This lid closes the electronics bay in the back of a small aircraft's pod and comes off by hand. Heights z run up the pod from the ground.

- Opening: a symmetrical shield, with half widths 49, 45, 36.5, 21.5 and 0 mm at z = 189.5, 152, 117, 96.5 and 89.5. Its seat is 1.1 mm deep.
- Outside: continues the pod's back, whose crown stands 34, 52, 63 and 67 mm above the pod's datum at z = 86, 125, 165 and 215.
- Pointed end: a ledge ends at z = 94.5 on the centre line; its underside is 2.1 mm below the surface.
- Latch at z = 182: a 4 mm stud with a 1.5 mm O-ring under its 16.5 mm lever, and an 8 mm cross pin fitted from inside. The lever must stop 67.5° from locked. The pod leaves 1.7 mm of depth there, over a catch that reaches down to z = 176.5.

Air suction is about 2 N, at 0 to 35 °C. We need 100 a year.

A curved lid at 100 a year doesn't pay for a mould, so I print it in PLA, standing on its straight edge. The skin is 0.9 mm thick in the 1.1 mm seat, with a 0.4 mm gap all round.

One latch has to hold the whole lid, so the far end gets a tongue. It is 1.8 mm thick and reaches 7 mm past the ledge's underside. It leans 10° under the ledge, and the lid therefore leaves aslant. A spine 1.4 mm wide and 7 mm deep runs between latch and tongue, because a 0.9 mm skin alone would bow between two holding points.

Round the stud the lid thickens inward to 1.7 mm, and a pad stands 0.6 mm proud for the O-ring. The bore is a plain 4.3 mm: once the cross pin is in, the latch can't fall out. A finger grip, 1.4 mm thick and 7 mm high, also stops the open lever.

The model, in build123d:

```python
"""Rear hatch. z is the height above the ground; the pod's datum is y = 0, and its back faces -y."""

import math
from bisect import bisect
from functools import cache
from itertools import accumulate
from build123d import *

DIHEDRAL = 6.5
ROOT, MIDDLE_JOINT, TIP_JOINT, TIP = 72, 237, 383, 503
LEADING = [(ROOT, 262), (84, 256), (106, 251), (165, 249), (MIDDLE_JOINT, 244), (320, 231), (TIP_JOINT, 208), (444, 163), (480, 119), (497, 70), (TIP, 34)]  # station, z
TRAILING = [(ROOT, 33), (110, 33), (170, 29), (208, 24), (258, 26), (325, 21), (TIP_JOINT, 9)]
TIP_TRAILING = [(TIP_JOINT, 9), (412, 16), (446, 18), (490, 14), (499, 15), (TIP, 23)]
THICKNESS = [(ROOT, 20, -1), (110, 19, -1), (MIDDLE_JOINT, 18, 1), (TIP_JOINT, 14.5, 4), (460, 10, 3), (495, 5.5, 1), (TIP, 1.8, 0)]  # station, thickness, droop of the nose
CAMBER, REFLEX, STRAIGHT_FROM = 0.011, 0.009, 0.56  # shares of the chord
EDGE = 0.8  # thickness of every trailing edge
POD = [(14, 9, -8, 2), (34, 18, -11, 2), (52, 33, -18, 2.3), (86, 51, -34, 3.1), (125, 60, -52, 4), (165, 63, -63, 4.7), (215, 64, -67, 5), (262, 61, -64, 4.7), (296, 54, -58, 4), (333, 37, -47, 3.2), (360, 17, -34, 2.5), (376, 0.8, -23.8, 2)]
BELLY = [(14, -6, 1), (107, -6.5, 1), (200, -9.3, 1), (262, -9.6, 1), (300, -11, 0.97), (335, -14.5, 0.9), (360, -19, 0.6), (376, -23, 0.04)]  # z, y of the chine's plane, share of the full depth
CHINE = [(262, 11), (269, 6), (278, 2.5), (300, 0.4), (376, 0.2)]  # z, how far the leading edge's blend stands out from the side
POD_STATIONS = (14, 24, 34, 45, 57, 70, 84, 99, 115, 132, 150, 168, 185, 201, 215, 227, 237, 245, 252, 258, 264, 270, 277, 285, 295, 307, 320, 333, 345, 355, 364, 371, 376)
POD_FILLET = 8
THICKEST = 198
REAR_SPAN = (70, 215)
REAR_HATCH = [(49, 189.5), (45, 152), (36.5, 117), (21.5, 96.5), (0, 89.5)]
HATCH_THICK = 0.9
HATCH_GAP = 0.4
LEDGE_DEPTH = 2.1
HATCH_LEAN, TONGUE_FROM_END = 10, 5  # a hatch leaves aslant, along its tongue
SPINE_W, SPINE_DEPTH = 1.4, 7  # a rib under each hatch, from the latch to the tongue
LATCH_FROM_EDGE = 7.5
GRIP = [(3.4, -0.6), (7, 3.3), (11.5, 6)]  # the finger grip's rising edge: distance from the latch, height above the surface at the latch
GRIP_THICK, GRIP_CORNER, GRIP_BLEND = 1.4, 0.7, 1.5
GRIP_FLARE = [(5.5, 0.1), (7.5, 0.8), (9.7, 1), (11.7, 0.7), (13, 0.1)]  # distance from the latch, share of the blend at its foot
LATCH_PAD, LATCH_SEAT, LATCH_SHAFT, LATCH_BORE = 0.6, 1.7, 4, 4.3  # a quarter-turn stud; the hatch's pad stands out so far, and seats so deep
RING_CORD = 1.5
CROSS_PIN_L = 8
CATCH_PAST = 5.5
RIGHT = Rot(0, 0, -DIHEDRAL)


def read(rows, x):
    """The row at x, on curves that pass through the given rows and never overshoot them."""
    k = min(max(bisect([r[0] for r in rows], x) - 1, 0), len(rows) - 2)
    step = lambda i: rows[i + 1][0] - rows[i][0]

    def slope(i, c):
        a = min(max(i - 1, 0), len(rows) - 3)
        p, q = ((rows[j + 1][c] - rows[j][c]) / step(j) for j in (a, a + 1))
        if i == a + 1:
            u, v = 2 * step(i) + step(a), step(i) + 2 * step(a)
            return (u + v) * p * q / (u * q + v * p) if p * q > 0 else 0
        near, far, share = (p, q, step(a)) if i == 0 else (q, p, step(a + 1))
        end = near + (near - far) * share / (step(a) + step(a + 1))
        return end if end * near > 0 else 0

    h, t = step(k), (x - rows[k][0]) / step(k)
    out = [(1 + 2 * t) * (1 - t) ** 2 * rows[k][c] + t * (1 - t) ** 2 * h * slope(k, c) + t * t * (3 - 2 * t) * rows[k + 1][c] + t * t * (t - 1) * h * slope(k + 1, c) for c in range(1, len(rows[0]))]
    return out if len(out) > 1 else out[0]


def steps(a, b, count):
    return [a + (b - a) * k / count for k in range(count + 1)]


def curve(points, closed=False):
    return Edge.make_spline([Vector(p) for p in points], periodic=closed, parameters=list(range(len(points) + closed)))


def spaced(points, count, power=1):
    """Points along a fine polyline, at even steps or, with a power over 1, closer at its start."""
    run = [0, *accumulate(math.dist(a, b) for a, b in zip(points, points[1:]))]
    spots = [(min(bisect(run, s := run[-1] * t**power), len(run) - 1), s) for t in steps(0, 1, count)]
    return [tuple(a + (b - a) * (s - run[i - 1]) / (run[i] - run[i - 1]) for a, b in zip(points[i - 1], points[i])) for i, s in spots]


def lofted(sections):
    with BuildPart() as body:
        loft(sections)
    return body.part


def barrel(d, start, end):
    way = Vector(end) - Vector(start)
    return Solid.make_cylinder(d / 2, way.length, Plane(start, z_dir=way))


@cache
def wing_row(u):
    """Nose z, tail z, thickness, droop and share of the camber at a station."""
    return read(LEADING, u), read(TRAILING if u <= TIP_JOINT else TIP_TRAILING, u), *read(THICKNESS, u), 1


def airfoil(row, z):
    """Mean line and half thickness of a section at height z."""
    nose, tail, thick, droop, cambered = row
    chord = nose - tail
    f = min(max((nose - z) / chord, 0), 1)
    fore, aft = max(1 - f / STRAIGHT_FROM, 0), max(f - STRAIGHT_FROM, 0) / (1 - STRAIGHT_FROM)
    mean = droop * fore**2 - cambered * chord * (CAMBER * 6.75 * (1 - fore) * fore**2 + REFLEX * aft**2)
    return mean, 1.5 * thick * math.sqrt(f) * (1 - f) * (1 - 0.45 * f) + EDGE / 2 * f


def crown(z):
    return read(POD, z)[1]


def pod_section(z, wall=0):
    """A square-shouldered hump, blended into a flat lens that has the wing's thickness at the wing root."""
    (wide, top, full), ahead = read(POD, z), read(POD, z + 0.1)
    level, depth = read(BELLY, z)
    mean, half = airfoil(wing_row(ROOT), z)
    root = (RIGHT * Pos(ROOT, mean, 0)).position
    thick = airfoil(wing_row(ROOT), min(z, THICKEST))[1] / 0.87 * depth
    spread = read(CHINE, z) if z > CHINE[0][0] else root.X / (1 - (half / thick) ** 2) ** (1 / 3) - wide
    bow = (root.Y - read(BELLY, min(z, CHINE[0][0]))[0]) / root.X**2
    wide -= wall * math.hypot(1, (ahead[0] - wide) / 0.1)
    high = level - top - wall * math.hypot(1, (ahead[1] - top) / 0.1)
    thick -= wall * (2.25 - 1.2 * depth)
    edge = wide + spread**2 / (spread + 2 * wall)
    lens = lambda x: thick * math.sqrt(max(1 - abs(x / edge) ** 3, 0))
    side = lambda h: wide * (1 - (h / high) ** full) ** (1 / full)
    toe = wide + POD_FILLET * math.tanh(0.7 * (edge - wide) / POD_FILLET)
    knee = lens(wide)
    rise = knee + 14 * math.tanh(0.5 * (high - knee) / 14)
    turn = math.acos((rise / high) ** (full / 2))
    hump = [(wide * math.sin(t) ** (2 / full), high * math.cos(t) ** (2 / full)) for t in (turn * s**2 for s in steps(0, 1, 300))]
    corner = (side(rise) + (side(rise - 0.01) - side(rise)) / 0.01 * (rise - knee), knee)
    blend = [tuple((1 - t) ** 2 * a + 2 * t * (1 - t) * b + t * t * c for a, b, c in zip(hump[-1], corner, (toe, lens(toe)))) for t in steps(0, 1, 40)]
    stub = [(x := toe + (edge - toe) * math.sin(t), lens(x)) for t in steps(0, math.pi / 2, 60)[1:]]
    belly = [(x := edge * math.cos(t), -lens(x)) for t in steps(0, math.pi, 20)]
    place = lambda points, hand=1: [(hand * x, level + bow * x * x - h, z) for x, h in points]
    back, flank = spaced(hump, 11), spaced(blend + stub, 16, 1.25)
    return Face(Wire([curve(place(back[:0:-1], -1) + place(back)), curve(place(flank)), curve(place(belly)), curve(place(flank[::-1], -1))]))


@cache
def pod_body(wall=0, start=0, end=400):
    return lofted([pod_section(z, wall) for z in POD_STATIONS if start <= z <= end])


def hatch_way(rows):
    """1 if the hatch reaches toward the nose from its straight edge, -1 toward the tail."""
    return 1 if rows[-1][1] > rows[0][1] else -1


def hatch_prism(rows, grow, edge_z=None):
    """The hatch's outline, grown all round, drawn up through the pod's back."""
    way, side = hatch_way(rows), []
    for k, (x, z) in enumerate(rows[:-1]):
        (x0, z0), (x1, z1) = rows[max(k - 1, 0)], rows[k + 1]
        out = Vector(abs(z1 - z0), way * (x0 - x1)).normalized() * grow
        side.append((x + out.X, z + out.Y if k else edge_z or z - way * grow))
    tip = (0, rows[-1][1] + way * grow * (1.25 if way > 0 else 1))
    other = [(-x, z) for x, z in side]
    with BuildPart() as prism:
        with BuildSketch(Plane.XZ.offset(24)) as outline:
            with BuildLine():
                for points in ([*side, tip], [*other, tip]) if way > 0 else ([*side, tip, *other[::-1]],):
                    Spline(*points)
                Line(side[0], other[0])
            make_face()
            if not edge_z:
                fillet(outline.vertices().group_by(Axis.Y)[0 if way > 0 else -1], 3)
        extrude(amount=50)
    return prism.part


def latch_z(rows):
    return rows[0][1] + hatch_way(rows) * LATCH_FROM_EDGE


def tongue_z(rows):
    return rows[-1][1] - hatch_way(rows) * TONGUE_FROM_END


rows = REAR_HATCH
span = REAR_SPAN

way, pivot, end = hatch_way(rows), latch_z(rows), tongue_z(rows)
top, lean = crown(pivot), math.tan(math.radians(HATCH_LEAN))
slant = math.hypot(1, crown(end + 0.5) - crown(end - 0.5))
catch_y, catch_z = crown(end) + LEDGE_DEPTH * slant, end - way * 0.4
with BuildPart() as lid:
    add(hatch_prism(rows, -HATCH_GAP) & pod_body(0, *span))
    add(pod_body(HATCH_THICK, *span), mode=Mode.SUBTRACT)
    add(barrel(LATCH_SHAFT + 2 * RING_CORD, (0, top - LATCH_PAD, pivot), (0, top + LATCH_SEAT, pivot)))
    add(barrel(CROSS_PIN_L + 1.6, (0, top + HATCH_THICK / 2, pivot), (0, top + LATCH_SEAT, pivot)))
    with BuildSketch(Plane.YZ) as grip:  # finger grip, a small fin
        edge = [(top - high, pivot + way * z) for z, high in GRIP]
        with BuildLine():
            ThreePointArc(*edge)
            Polyline(edge[-1], (crown(edge[-1][1]) + 0.5, edge[-1][1]), edge[0])
        make_face()
        fillet(grip.vertices().sort_by(Axis.X)[0], GRIP_CORNER)
    extrude(amount=GRIP_THICK / 2, both=True)
    for z, flare in GRIP_FLARE:  # its blend
        with BuildSketch(Plane.XY.offset(pivot + way * z)):
            foot, neck, rise = GRIP_THICK / 2 + GRIP_BLEND * flare, GRIP_THICK / 2 - 0.2, 0.3 + GRIP_BLEND * flare
            with BuildLine(Location((0, crown(pivot + way * z) + 0.3))):
                for x in (1, -1):
                    RadiusArc((x * foot, 0), (x * neck, -rise), -x * 1.6 * rise)
                Line((foot, 0), (-foot, 0))
                Line((neck, -rise), (-neck, -rise))
            make_face()
    loft()
    with BuildSketch(Plane.YZ):  # spine
        start, stop = pivot + way * (CATCH_PAST + 2), end - way * 3
        with BuildLine():
            back = Spline(*[(crown(z) + HATCH_THICK / 2, z) for z in steps(start, stop, 8)])
            edge = Spline(*[(crown(z) + SPINE_DEPTH, z) for z in steps(start + way * (SPINE_DEPTH + 1), stop, 8)])
            for t in (0, 1):
                Line(back @ t, edge @ t)
        make_face()
    extrude(amount=SPINE_W / 2, both=True)
    with BuildSketch(Plane.YZ):  # tongue
        root_z = catch_z - way * 1.7 * lean
        Polygon(*[(crown(root_z) + 0.5, root_z), (catch_y + 7, catch_z + way * 7 * lean), (catch_y + 7, catch_z + way * (7 * lean - 2)), (crown(end - way * 16) + 0.5, end - way * 16)][::way], align=None)
    extrude(amount=0.9, both=True)
    add(barrel(LATCH_BORE, (0, top - 2, pivot), (0, top + 3, pivot)), mode=Mode.SUBTRACT)  # a plain bore, so the cross pin keeps the latch captive

result = lid.part
```
